A welded floor base carries a robot station of about 375 kg and is set down by fork lift. Two of these guide the tines through it.
- Tines: up to 125 x 45 mm, entering from either side and reaching right across.
- Datum: floor and the base's middle plane. The tines' path is centred 82 mm above the floor.
- The base's two side beams are boxes 114 mm high and 114 mm wide with 4.8 mm walls, and their outer faces are 435 mm each side of the middle. Windows can be cut through both walls of each to suit, with at least 20 mm of beam left above and below.
- Nearest cross beam: 103 mm from the path's centre.
- Load: a quarter of the weight, 920 N, at each side beam.
- 300 a year.

The tine needs a closed path, so that it can't miss the far beam's window. A hollow section of 152.4 x 63.5 x 3.2 mm does this with nothing but a saw cut. Inside it measures 146 x 57 mm, which leaves 21 mm of width and 12 mm of height round the largest tine.

S235 welds to the beams without trouble. The length is 880 mm against 870 mm over the beams, so each end stands 5 mm proud and gives a ledge for a fillet weld all round. A flush end would leave only an edge to weld.

The 63.5 mm height keeps about 25 mm of side beam above and below the window. The tine lifts against the upper wall, right beside the beams that bring in the weight, so the section hardly bends between them.

The model, in CadQuery:

```python
"""Fork pocket."""

import cadquery as cq

BASE_W = 870
POCKET = (152.4, 63.5)
POCKET_WALL = 3.2
POCKET_L = BASE_W + 10


def box_tube(width, height, wall, length):
    """A length of hollow section along z, from z = 0."""
    outer = cq.Workplane("XY").rect(width, height).extrude(length).edges("|Z").fillet(2 * wall)
    bore = (
        cq.Workplane("XY")
        .rect(width - 2 * wall, height - 2 * wall)
        .extrude(length)
        .edges("|Z")
        .fillet(wall)
    )
    return outer.cut(bore)


def make_fork_pocket():
    """Takes a fork lift's tine from either side. Drawn along z from one end: the base's middle plane is at z = 440, the floor at y = 82"""
    return box_tube(*POCKET, POCKET_WALL, POCKET_L)


result = make_fork_pocket()
```
